This part closes the mains compartment at the back of a kitchen machine and carries what the user plugs in and switches.

Datum: the machine's middle, at deck level; x seen from the front, z up.
- It is screwed to two side walls, 304 mm wide overall and 375 mm high, with M4 nuts at x ±140, z 26, 188 and 350.
- A shell on top of the walls begins 21 mm ahead of their rear face; the gap must be covered. Below it, inside, a sloping roof over the electrics sheds drips forward.
- Fan, 60 mm, screws 50 mm apart: x −70, z 321.
- Breaker: x 70, z 131, face 22 × 28 mm, two M3 screws 52 mm apart.
- Rocker switch, cut-out 19.2 × 12.9 mm: x 20, z 131.
- M16 cable gland: x 70, z 36. An earth connection is needed.
- A power supply inside, at x −32, z 81, needs fresh air.
- Fingers must stay out; the outside is wiped wet. 200 a year.

Nearly everything here is a hole in a flat sheet, so I laser-cut it from 1.5 mm 304, which needs no paint and stands the wet cloth. It is 303 mm wide, half a millimetre short of the walls at each side.

The top edge is folded forward over the walls. The fold ends 19.5 mm ahead of their rear face, just short of the shell, and covers the gap but for a slit of 1.5 mm. Water that runs down the shell can pass this slit; the roof inside catches it and keeps it off the electrics. The fold also stiffens the edge.

Air enters low, by the power supply, through twelve slots, and leaves at the fan through seven. All are 5 mm wide, too narrow for a finger. The inlet has about 2,900 mm² and the outlet 1,400 mm², so the inlet does not throttle the fan.

A 4 mm hole takes a clinched earth stud, since the cover is metal and carries mains parts. The long cut edges are brushed off by 0.2 mm, because people handle the cover in service.

The model, in build123d:

```python
"""Rear cover, where it sits in the machine: z is measured from the table, so the deck is at 169; y runs to the rear, and the walls' rear face is at 566."""

import math
from build123d import *

UP, DOWN, LEFT, RIGHT, FORE, AFT = (Vector(v) for v in ((0, 0, 1), (0, 0, -1), (-1, 0, 0), (1, 0, 0), (0, -1, 0), (0, 1, 0)))
SIDES = (-1, 1)  # of a pair, the first copy is the left one
LOW = (Align.CENTER, Align.CENTER, Align.MIN)
CLEAR = {3: 3.4, 4: 4.5, 5: 5.5, 6: 6.6, 8: 9.0, 10: 10.5}
EDGE_BREAK, LONG_EDGE = 0.2, 30  # cut edges of large sheet pieces are brushed off by so much; it is drawn on those that are longer than this
DECK_Z = 169
UPRIGHT_X = 152
TOWER_BACK, TOWER_TOP = 566, 544
REAR_SCREW_X, REAR_SCREW_Z = 140, (195, 357, 519)
COVER_EARTH_AT = (112, 240)
FAN_AT, BREAKER_AT, SWITCH_AT, GLAND_AT = (-70, 490), (70, 300), (20, 300), (70, 205)
REAR_T = 1.5


def facing(point, way):
    """The place at a point whose z runs along way."""
    return Location(Plane(point, z_dir=way))


def across(y):
    """The upright plane at y, seen from the front: its x and y are the product's x and z."""
    return Plane.XZ.offset(-y)


def holes(points, way, d, depth, mode=Mode.SUBTRACT):
    with Locations(*(facing(p, way) for p in points)):
        Cylinder(d / 2, depth, align=LOW, mode=mode)


def flange(edge, out, toward, width, t, leg, angle=90, radius=None):
    """A bent flange. edge: the middle of the flat's edge, on the face inside the bend; out: the way the flat runs; toward: the side it folds to; leg: the straight after the bend."""
    r, a = radius or t, math.radians(angle)
    on = lambda q, turn: Vector(q * math.sin(turn), r - q * math.cos(turn))
    run = Vector(math.cos(a), math.sin(a)) * leg
    with BuildSketch(Plane(edge, x_dir=out, z_dir=out.cross(toward))) as section:
        with BuildLine():
            ThreePointArc(on(r, 0), on(r, a / 2), on(r, a))
            Polyline(on(r, a), on(r, a) + run, on(r + t, a) + run, on(r + t, a))
            ThreePointArc(on(r + t, a), on(r + t, a / 2), on(r + t, 0))
            Line(on(r + t, 0), on(r, 0))
        make_face()
    extrude(section.sketch, amount=width / 2, both=True)


def break_edges(part, t, size, over=LONG_EDGE):
    """Chamfers the long cut edges of a sheet t thick, on both of its faces. With size 0 it stays as the laser leaves it."""
    narrow = lambda face: 2 * face.area < t * sum(e.length for e in face.edges())
    cut = {e for face in part.faces() if narrow(face) for e in face.edges() if e.length > over and not e.is_closed}
    if size:
        chamfer([e for face in part.faces() if not narrow(face) for e in face.edges() if e in cut], size)


def square(centre, half):
    return [(centre[0] + a * half, centre[1] + b * half) for a in SIDES for b in SIDES]


def at_y(y, points):
    return [(x, y, z) for x, z in points]


REAR_SCREWS = [(s * REAR_SCREW_X, z) for s in SIDES for z in REAR_SCREW_Z]
BREAKER_SCREWS = [(BREAKER_AT[0], BREAKER_AT[1] + s * 26) for s in SIDES]
edge = EDGE_BREAK

top = TOWER_TOP - REAR_T + 0.2
with BuildPart() as part:
    with BuildSketch(across(TOWER_BACK + REAR_T)):
        with Locations((0, (DECK_Z + 0.5 + top) / 2)):
            Rectangle(2 * UPRIGHT_X - 1, top - DECK_Z - 0.5)
        with Locations(FAN_AT), GridLocations(8, 0, 7, 1):  # fan grille
            SlotOverall(42, 5, rotation=90, mode=Mode.SUBTRACT)
        with Locations((-45, 225)), GridLocations(10, 0, 12, 1):  # air inlet
            SlotOverall(50, 5, rotation=90, mode=Mode.SUBTRACT)
        with Locations(BREAKER_AT):
            Rectangle(24, 30, mode=Mode.SUBTRACT)
        with Locations(SWITCH_AT):
            Rectangle(19.2, 12.9, mode=Mode.SUBTRACT)
    extrude(amount=REAR_T)
    flange((0, TOWER_BACK, top), UP, FORE, 2 * UPRIGHT_X - 1, REAR_T, 18)
    holes(at_y(TOWER_BACK, REAR_SCREWS + square(FAN_AT, 25)), AFT, CLEAR[4], REAR_T)
    holes(at_y(TOWER_BACK, BREAKER_SCREWS), AFT, CLEAR[3], REAR_T)
    holes(at_y(TOWER_BACK, [GLAND_AT]), AFT, 16.2, REAR_T)
    holes(at_y(TOWER_BACK, [COVER_EARTH_AT]), AFT, 4, REAR_T)  # self-clinching stud
    break_edges(part, REAR_T, edge)

result = part.part
```
